- Two of these, 19 mm apart, hold a small camera in the nose of a quadcopter and shield its sides; 6,000 a year.
- Datum: middle of the slot in the floor plate, at its top face.
- Floor plate 2.5 mm thick; roof deck 2 mm thick, its underside 30.0 mm above the floor, held there by screwed posts.
- Floor and roof each have a slot, 2.2 mm wide and 6.92 mm long, one above the other. Both ends of a slot are widened to 4 mm, so that the radii in its corners clear a 2 mm tab. Nothing may stand out beyond the far faces.
- Camera pivot: an M2 screw 3.5 mm ahead of the datum and 16.5 mm up. The pilot tilts the 10 g camera by hand, and friction must hold it.
- The floor's front edge is 27 mm ahead of the datum.
- The picture must not shake in flight.
- Outdoors, with knocks from twigs and rough landings.

Any play here shows as a shaking picture, so the plate is made slightly too large for its place. It is 30.08 mm high in a 30.0 mm gap, and its 7 mm tabs go into 6.92 mm slots. Tightening the roof's screws pinches it.

Phenolic laminate is light, and stiff enough for a 10 g camera. At 2 mm it enters the 2.2 mm slots freely sideways. The tabs are 1.8 mm high and stay below the far face of both plates.

A milling cutter leaves a radius in every inside corner, which would hold the shoulders off the floor and roof. Round reliefs beside each tab remove it.

The pivot is a plain 2.2 mm hole, so the M2 screw can clamp plate and camera together and friction keeps the tilt. Ahead of it the plate bulges forward to about the floor's front edge, to guard the camera's body, with large radii that let twigs slide off.

The part in OpenSCAD (millimetres):

```openscad
// Side plate. Drawn flat: x runs aft, and y up from the floor's top face; the middle of the slots is at x = -66. Beside each tab a round relief lets the shoulder seat.

$fn = 96;
eps = 0.01;

FOOT_H = 6;
ARM_T = 6;
MAIN_T = 2.5;
THIN_T = 2;
ARM_Z = FOOT_H;
ARM_TOP = ARM_Z + ARM_T;
MAIN_TOP = ARM_TOP + MAIN_T;
M2_HOLE = 2.2;
NOSE_POST_L = 30;
CAMERA_Y = -69.5;
CAMERA_Z = 31;
TAB_Y = -66;
TAB_L = 7;
TAB_H = 1.8;
TAB_RELIEF = 2;
PINCH = 0.08;  // a side plate is so much higher than the posts, and its tabs so much longer than their slots
SIDE_LOW = -PINCH / 2;
SIDE_HIGH = NOSE_POST_L + PINCH / 2;
SIDE_PLATE = [  // x, y, radius
    [-57, SIDE_LOW, 1.2],
    each tab(SIDE_LOW, 1),
    [-87, SIDE_LOW, 2],
    [-94.5, 11, 14],
    [-91, 24, 14],
    [-81, SIDE_HIGH, 3],
    each tab(SIDE_HIGH, -1),
    [-57, SIDE_HIGH, 1.2]
];

function xy(p) = [p[0], p[1]];
function unit(v) = v / norm(v);

// Points of the arc that rounds a corner.
function corner_arc(before, corner, after, radius) =
    let (
        a = unit(before - corner),
        b = unit(after - corner),
        half = acos(a * b) / 2,
        centre = corner + unit(a + b) * radius / sin(half),
        start = corner + a * radius / tan(half) - centre,
        from = atan2(start[1], start[0]),
        sweep = sign(cross(b, a)) * (180 - 2 * half),
        steps = ceil($fn * abs(sweep) / 360)
    )
    [for (i = [0 : steps]) centre + radius * [cos(from + sweep * i / steps), sin(from + sweep * i / steps)]];

// A polygon of [x, y, radius] corners, each rounded to its own radius.
module rounded(corners) {
    n = len(corners);
    polygon([
        for (i = [0 : n - 1])
            let (here = corners[i])
            each here[2] == 0
                ? [xy(here)]
                : corner_arc(xy(corners[(i + n - 1) % n]), xy(here), xy(corners[(i + 1) % n]), here[2])
    ]);
}

function tab(z, way) =
    let (
        a = TAB_Y + way * TAB_L / 2,
        b = TAB_Y - way * TAB_L / 2,
        r = TAB_RELIEF / 2 - 0.1,
        deep = z + way * TAB_RELIEF * 0.6,
        tip = z - way * TAB_H,
        wide = way * TAB_RELIEF
    )
    [
        [a + wide, z, 0], [a + wide, deep, r], [a, deep, r], [a, tip, 0.5],
        [b, tip, 0.5], [b, deep, r], [b - wide, deep, r], [b - wide, z, 0]
    ];

difference() {
    linear_extrude(THIN_T) rounded(SIDE_PLATE);
    translate([CAMERA_Y, CAMERA_Z - MAIN_TOP, -eps])
        cylinder(r = M2_HOLE / 2, h = THIN_T + 2 * eps);
}
```
